A micro RC servo needs a lid over its gears that also mounts it and limits its swing. Heights are from the lid's rim; x is from the body's middle; mm.

- Case below: spigot 21.16 x 10.66 x 0.5, corners cut by 3.14 x 3.14.
- Ball bearing 8 x 2 at x -5.4, underside at 7.2, 83 N sideways. Its 6.2 inner ring turns; a 4.985 shaft passes up through the lid.
- Output gear on that axis: 9.9 across, up to 5.85. Its lug, 24 degrees wide and 4.95 in radius, reaches 7.1 and points to -x at mid travel. Stop it 90 degrees each way from there; 0.29 N m.
- Gear pin 1.2 at x 0.6, top at 8.7, 41 N. Round it, a 9.9 wheel to 3.05, a 3.2 pinion to 5.95 and a 1.94 sleeve to 7.1.
- Four 1.2 thread-forming screws at (±9.9, ±4.65), tips at 3.2.
- Mounting: cut-out 23.3 x 12.7, M2 screws 27.8 apart, 36 of length free.
- The horn turns above 11.5.
- Label 6 x 9.
- 30,000 a year.

At 30,000 a year a mould pays, and one moulding can join ears, bearing seat, pin seat and stops. Glass-filled nylon gives the stiffness.

Every inner room opens toward the rim and narrows upward, so a plain core forms them all: a gear room of 5.15 mm radius, then the stop recess of 5.1, then the bearing seat. The recess spans 204 degrees, which is the lug's 24 plus 90 each way. Its ends are radial, so the lug lands face to face on 0.9 x 1.1 mm; 64 N gives 65 MPa.

The bearing's seat is 7.97 mm, for a light press. A 0.12 mm relief keeps the roof off the turning inner ring. The pin ends in a blind seat under a small pip that merges with the output boss.

Walls are 0.8 mm and the roof 1.0 mm, but the output boss is down to 0.65 mm round the stop recess and 0.63 mm over the bearing's relief, and the pip to 0.57 mm round the top of the pin's seat. The ears are 2.4 mm thick, with shallow pockets underneath and 2.4 mm holes for the M2 screws. The roof slopes to the motor-end ear, with a shallow recess for the label.

The model, in build123d:

```python
"""Gear cover."""

import math
from build123d import *

LENGTH, WIDTH = 22.8, 12.3
CORNER_R = 0.4
DRAFT, INNER_DRAFT = 1.0, 0.5
LEAD_IN, INNER_R = 0.3, 0.25
OUTPUT_X = -5.4
SCREW_X, SCREW_Y = 9.9, 4.65
SCREW_D = 1.2
MODULE = 0.3
PINION_TEETH = 8
WHEEL_TEETH = {1: 27, 2: 32, 3: 32, 4: 32}  # from the motor on; 4 is the output gear
CENTRES = {n: MODULE * (PINION_TEETH + teeth) / 2 for n, teeth in WHEEL_TEETH.items()}
PIN_X = OUTPUT_X + CENTRES[4]
PIN_D, PIN_L = 1.2, 11  # ground m6
BASE_H = 4.0
CASE_H = 13.8
DECK_SINK = 0.5
PIN_HOLE_DEPTH = 1.8
DECK_TOP = CASE_H - DECK_SINK
EAR_SPAN, EAR_UNDER, EAR_TOP, EAR_CORNER_R = 32.0, 1.8, 4.2, 0.6
EAR_HOLE_D, EAR_HOLE_PITCH = 2.4, 27.8  # clearance for M2 mounting screws
EAR_POCKET_DEPTH, EAR_RIM, EAR_RIB_Y, EAR_RIB_W, EAR_RING_D = 0.4, 0.8, 3.0, 0.8, 3.8
STEP_H, RIDGE_H, RIDGE_R, SLOPE_END_X, SLOPE_BLEND_R, EDGE_R = 6.5, 8.1, 3.0, 11.0, 8.0, 0.25
BOSS_D, BOSS_H, RING_D, RING_DEPTH, SHAFT_HOLE_D = 11.4, 10.0, 8.5, 0.05, 5.2
SMALL_BOSS_D, SMALL_BOSS_H, PIP_D, DIMPLE_D = 5.0, 8.4, 2.3, 1.0
BOSS_BLEND_R, FOOT_R = 0.6, 0.2
LABEL_X = 6.7
LABEL_L = 6.0
LABEL_W = 9.0
LABEL_R = 0.5
LABEL_GAP = 0.25
LABEL_RECESS = 0.15
COVER_WALL, ROOF_T, COVER_DIAGONAL, COVER_ROOM_R, ROOM_H = 0.8, 1.0, 12.8, 1.0, 6.0
BEARING_LEDGE, RING_RELIEF, BEARING_PRESS, BEARING_WAY_D, PIN_END_GAP = 0.6, 0.12, 0.03, 8.1, 0.2
GEAR_ROOM_R, STOP_ROOM_R, PINION_ROOM_D = 5.15, 5.1, 3.6
PILOT_D, PILOT_DEPTHS = 0.95, {1: 3.7, -1: 5.5}  # at the motor end and the output end
SLOPE = math.degrees(math.atan2(RIDGE_H - EAR_TOP, SLOPE_END_X - OUTPUT_X))
BEARING_D = 8
BEARING_W = 2
BEARING_H = 7.2
CASE_Z = BASE_H
COVER_Z = CASE_Z + CASE_H
DECK_Z = CASE_Z + DECK_TOP
PIN_Z = DECK_Z - PIN_HOLE_DEPTH
OUTPUT_FACE = 2.5
STOP_ANGLE = 90
LUG_ANGLE = 24
SCREW_PLACES = [(sx * SCREW_X, sy * SCREW_Y) for sx in (1, -1) for sy in (1, -1)]
UP = (Align.CENTER, Align.CENTER, Align.MIN)
DOWN = (Align.CENTER, Align.CENTER, Align.MAX)


def tan(degrees):
    return math.tan(math.radians(degrees))


def polar(radius, angle):
    return radius * math.cos(angle), radius * math.sin(angle)


def octagon(length, width, diagonal, radius=0.0, grow=0.0):
    """A rectangle whose corners are cut off along x + y = diagonal, clear of the case screws; grow offsets it outward."""
    with BuildSketch() as outline:
        Rectangle(length + 2 * grow, width + 2 * grow)
        chamfer(outline.vertices(), (length + width) / 2 - diagonal + grow * (2 - math.sqrt(2)))
        if radius and radius + grow > 0:
            fillet(outline.vertices(), radius + grow)
    return outline.sketch


def turned(points):
    """The solid of a half section, given as (radius, height)."""
    with BuildPart() as part:
        with BuildSketch(Plane.XZ):
            Polygon(*points, align=None)
        revolve(axis=Axis.Z)
    return part.part


def sector(radius, angle):
    """A slice of a circle, centred on -X."""
    ends = [polar(radius, math.radians(180 + side * angle / 2)) for side in (1, -1)]
    with BuildSketch() as outline:
        with BuildLine():
            ThreePointArc(ends[0], (-radius, 0), ends[1])
            Polyline(ends[1], (0, 0), ends[0])
        make_face()
    return outline.sketch


def drafted_boss(diameter, lobe_d, top):
    """A round boss on the output's axis, blended into a lobe on the gear pin's; the diameters are those at the top."""
    with BuildPart() as boss:
        with BuildSketch(Plane.XY.offset(top)) as outline:
            with Locations((OUTPUT_X, 0)):
                Circle(diameter / 2)
            with Locations((PIN_X, 0)):
                Circle(lobe_d / 2)
            fillet([v for v in outline.vertices() if abs(v.Y) > 0.01], BOSS_BLEND_R)
        extrude(amount=STEP_H - 1 - top, taper=-DRAFT)
        fillet(boss.edges().group_by(Axis.Z)[-1], EDGE_R)
    return boss.part


def roof_plane(lift=0.0):
    """The slope of the cover, with its origin at the label's centre."""
    place = Pos(LABEL_X, 0, RIDGE_H - (LABEL_X - OUTPUT_X) * tan(SLOPE)) * Rot(0, SLOPE, 0)
    return Plane(place).offset(lift)


def cover_skin():
    """The outside of the cover, solid."""
    end, tip = LENGTH / 2, EAR_SPAN / 2
    skirt = end - EAR_UNDER * tan(INNER_DRAFT)
    ear_lean, step_lean = (EAR_TOP - EAR_UNDER) * tan(DRAFT), (STEP_H - EAR_TOP) * tan(2 * DRAFT)
    with BuildPart() as skin:
        with BuildSketch(Plane.XZ) as side:
            Polygon((-skirt, 0), (skirt, 0), (end, EAR_UNDER), (tip, EAR_UNDER), (tip - ear_lean, EAR_TOP), (SLOPE_END_X, EAR_TOP),
                    (OUTPUT_X, RIDGE_H), (-end + step_lean, STEP_H), (-end, EAR_TOP), (-tip + ear_lean, EAR_TOP), (-tip, EAR_UNDER),
                    (-end, EAR_UNDER), align=None)
            fillet([v for v in side.vertices() if abs(v.X - SLOPE_END_X) < 0.01], SLOPE_BLEND_R)
            fillet(side.vertices().sort_by(Axis.Y)[-1], RIDGE_R)
        extrude(amount=WIDTH, both=True)
        with BuildSketch(Plane.YZ):
            Trapezoid(WIDTH, BOSS_H, 90 - INNER_DRAFT, align=(Align.CENTER, Align.MIN))
        extrude(amount=EAR_SPAN, both=True, mode=Mode.INTERSECT)

        # Rounded corners of the ears and the skirt, then the edges of the roof
        upright = [e for e in skin.edges().filter_by(GeomType.LINE) if abs(e.tangent_at(0.5).Z) > 0.99]
        fillet([e for e in upright if abs(e.center().X) > end + 1], EAR_CORNER_R)
        fillet([e for e in upright if e.center().Z < EAR_UNDER], CORNER_R)
        top = [e for e in skin.edges() if e.bounding_box().min.Z > EAR_TOP - 0.01]
        creases = [e for e in top if abs(e.center().Y) < 0.01 and -tip + 1 < e.center().X < tip - 1 and abs(e.center().Z - STEP_H) > 0.01]
        fillet([e for e in top if e not in creases], EDGE_R)

        # Output boss with its shallow ring, the boss over the last pinion, and the pip that holds the gear pin
        add(drafted_boss(BOSS_D - 4 * FOOT_R, SMALL_BOSS_D, SMALL_BOSS_H))
        fillet([e for e in skin.edges(Select.NEW) if e.bounding_box().max.Z < RIDGE_H], FOOT_R)
        add(drafted_boss(BOSS_D, PIP_D, BOSS_H))
        with Locations((PIN_X, 0, BOSS_H)):
            Cone(DIMPLE_D / 2 - RING_DEPTH, DIMPLE_D / 2, RING_DEPTH, align=DOWN, mode=Mode.SUBTRACT)
        with Locations((OUTPUT_X, 0, BOSS_H)):
            Cone(RING_D / 2 - RING_DEPTH, RING_D / 2, RING_DEPTH, align=DOWN, mode=Mode.SUBTRACT)

        # Recess for the label
        with BuildSketch(roof_plane(LABEL_RECESS)):
            RectangleRounded(LABEL_L + 2 * (LABEL_GAP + LABEL_RECESS / 2), LABEL_W + 2 * (LABEL_GAP + LABEL_RECESS / 2), LABEL_R + LABEL_GAP)
        extrude(amount=-2 * LABEL_RECESS, taper=20, mode=Mode.SUBTRACT)
    return skin.part


def cover_room_outline(grow=0.0):
    return octagon(LENGTH - 2 * COVER_WALL, WIDTH - 2 * COVER_WALL, COVER_DIAGONAL, COVER_ROOM_R, grow)


pin_top = PIN_Z + PIN_L - COVER_Z + PIN_END_GAP
with BuildPart() as room:
    extrude(cover_room_outline(), ROOM_H, taper=INNER_DRAFT)
    split(bisect_by=roof_plane(-ROOF_T), keep=Keep.BOTTOM)
    roof = [f for f in room.faces() if f.normal_at().Z > 0.9]
    fillet([e for f in roof for e in f.edges() if not all(e in other.edges() for other in roof)], INNER_R)
    with Locations((OUTPUT_X, 0, ROOM_H)):
        Cylinder(GEAR_ROOM_R, OUTPUT_FACE, align=DOWN)

    # The output's lug sweeps a recess, and meets its ends face to face; the last pinion has a room of its own
    with BuildSketch(Plane.XY.offset(ROOM_H - 1)):
        with Locations((OUTPUT_X, 0)):
            add(sector(STOP_ROOM_R, 2 * STOP_ANGLE + LUG_ANGLE))
        SlotCenterPoint(((OUTPUT_X + PIN_X) / 2, 0), (PIN_X, 0), PINION_ROOM_D)
    extrude(amount=BEARING_H - ROOM_H + 1)

    # Seats of the MR85 bearing and the gear pin; a relief keeps the roof off the inner ring
    seat, relief, bearing_top = (BEARING_D - BEARING_PRESS) / 2, BEARING_D / 2 - BEARING_LEDGE, BEARING_H + BEARING_W
    with Locations((OUTPUT_X, 0, 0)):
        add(turned([(0, ROOM_H - 1), (BEARING_WAY_D / 2, ROOM_H - 1), (BEARING_WAY_D / 2, BEARING_H - LEAD_IN), (seat, BEARING_H), (seat, bearing_top),
                    (relief, bearing_top), (relief - 0.1, bearing_top + RING_RELIEF), (SHAFT_HOLE_D / 2, bearing_top + RING_RELIEF),
                    (SHAFT_HOLE_D / 2, BOSS_H), (0, BOSS_H)]))
    with Locations((PIN_X, 0, 0)):
        add(turned([(0, BEARING_H), (PIN_D / 2 + 0.2, BEARING_H), (PIN_D / 2, BEARING_H + LEAD_IN), (PIN_D / 2, pin_top), (0, pin_top)]))

with BuildPart() as cover:
    add(cover_skin())
    add(room.part, mode=Mode.SUBTRACT)

    # Ears: a hole each, and shallow pockets underneath that leave a rim, two ribs and a ring, which is tied to the wall
    pocket_l = (EAR_SPAN - LENGTH) / 2 - EAR_RIM - 0.2
    with BuildSketch(Plane.XY.offset(EAR_UNDER)):
        with GridLocations(EAR_SPAN - 2 * EAR_RIM - pocket_l, 0, 2, 1):
            Rectangle(pocket_l, WIDTH - 2 * EAR_RIM)
        with GridLocations(0, 2 * EAR_RIB_Y, 1, 2):
            Rectangle(EAR_SPAN, EAR_RIB_W, mode=Mode.SUBTRACT)
        with GridLocations(EAR_HOLE_PITCH, 0, 2, 1):
            Circle(EAR_RING_D / 2, mode=Mode.SUBTRACT)
        Rectangle(EAR_HOLE_PITCH, EAR_HOLE_D, mode=Mode.SUBTRACT)
    extrude(amount=EAR_POCKET_DEPTH, mode=Mode.SUBTRACT)
    with Locations((0, 0, EAR_UNDER)), GridLocations(EAR_HOLE_PITCH, 0, 2, 1):
        Cone(EAR_HOLE_D / 2 + 0.03, EAR_HOLE_D / 2, EAR_TOP - EAR_UNDER + 0.1, align=UP, mode=Mode.SUBTRACT)

    # Pilot holes for the case screws
    for x, y in SCREW_PLACES:
        depth = PILOT_DEPTHS[1 if x > 0 else -1]
        with Locations((x, y, 0)):
            add(turned([(0, 0), (SCREW_D / 2 + 0.05, 0), (PILOT_D / 2, LEAD_IN), (PILOT_D / 2 - depth * tan(0.5), depth), (0, depth)]), mode=Mode.SUBTRACT)

result = cover.part
```
